Between a gearbox and a feed screw we need a link that gives way when something jams in the feed. A 3 mm brass pin, 29 mm long, is to break first, at about 28 N m.

Distances run from the end face of the gearbox's hollow shaft towards the screw:

- Hollow shaft: 18 mm bore, 78 mm long, with a keyway for a 6 x 6 x 40 mm key.
- The screw's end is a spigot of 15.95 mm, from 6.5 to 21.5 mm, and then grows to 20 mm.
- The pin crosses the spigot at 14 mm, in a 3.1 mm hole.
- A rubber sleeve, 29 mm in bore, 2 mm thick and 9 mm long, is stretched over the link from 9.5 to 18.5 mm and keeps the pin in.
- A wheel on the screw's shaft begins at 23.5 mm.
- Drive: 20 N m, peak 34 N m, at 50 rpm.
- After a break, the spigot must be able to turn without damage, and a new pin must go in by hand.

50 a year.

It is one turned piece of C45, zinc plated: a keyed stub on one end and a socket on the other.

The stub is 17.98 mm in diameter and 66 mm long, with a keyseat 3.5 mm deep for the 40 mm key. At the 34 N m peak its torsion is about 57 MPa, counting only the 14.5 mm left beside the keyseat. The shoulder stands 0.5 mm off the hollow shaft.

The socket is 16 mm in bore and 16 mm deep, which leaves 1 mm beyond the spigot's end. It guides the spigot closely, so after a break the screw turns in it like a journal.

The pin passes through a 3.1 mm cross hole and is cut at the spigot's surface on both sides: 2 x 7.1 mm² x 250 MPa x 8 mm = 28 N m. The body is 30 mm across, so a 29 mm pin lies just below its surface. The pin is loose in its hole, and the rubber sleeve over the body keeps it from falling out; for a new pin, the sleeve is pushed towards the gearbox and then back. The body's 7 mm walls keep the soft pin from widening the holes. The body ends 2 mm before the wheel.

CAD program (CadQuery, mm):

```python
"""Coupling."""

import cadquery as cq

KEY = {11: (4, 2.5, 1.8), 14: (5, 3, 2.3), 18: (6, 3.5, 2.8)}  # DIN 6885 by shaft: width, depth in the shaft, depth in the hub
PLATE_T = 12
POST_L = 60
MOTOR_PLATE_T = 3
MOTOR_Y = -PLATE_T - POST_L - MOTOR_PLATE_T
COUPLING_Y, COUPLING_D, SOCKET_D, SOCKET_L = -51, 30, 16, 16
SHEAR_PIN = 3
MAIN_GEAR = dict(width=73, bore=18)
KEY_L = {11: 20, 14: 25, 18: 40}


def keyseat(shaft, z):
    width, depth, _ = KEY[shaft]
    return (
        cq.Workplane("YZ", origin=(shaft / 2 - depth, 0, z))
        .slot2D(KEY_L[shaft], width, 90)
        .extrude(shaft)
    )


MAIN_KEY = MOTOR_Y - MAIN_GEAR["width"] / 2
SHEAR_Y = COUPLING_Y - 7.5
COUPLING_STEP, COUPLING_TIP = MOTOR_Y + 2.5, MOTOR_Y - MAIN_GEAR["width"] + 10


def make_coupling():
    """A keyed stub with a socket; the shear pin crosses the socket.
    z runs towards the screw, and the end face of the gearbox's hollow shaft lies at z = -72.5."""
    r, stub, socket = COUPLING_D / 2, MAIN_GEAR["bore"] / 2 - 0.01, SOCKET_D / 2
    profile = [
        (0, COUPLING_TIP),
        (stub - 1, COUPLING_TIP),
        (stub, COUPLING_TIP + 1),
        (stub, COUPLING_STEP + 0.5),
        (r - 0.5, COUPLING_STEP + 0.5),
        (r, COUPLING_STEP + 1),
        (r, COUPLING_Y - 0.5),
        (r - 0.5, COUPLING_Y),
        (socket + 0.5, COUPLING_Y),
        (socket, COUPLING_Y - 0.5),
        (socket, COUPLING_Y - SOCKET_L),
        (0, COUPLING_Y - SOCKET_L),
    ]
    coupling = cq.Workplane("XZ").polyline(profile).close().revolve(360, (0, 0), (0, 1))
    shear_hole = (
        cq.Workplane("YZ", origin=(0, 0, SHEAR_Y))
        .circle((SHEAR_PIN + 0.1) / 2)
        .extrude(COUPLING_D, both=True)
    )
    return coupling.cut(shear_hole).cut(keyseat(MAIN_GEAR["bore"], MAIN_KEY))


result = make_coupling()
```
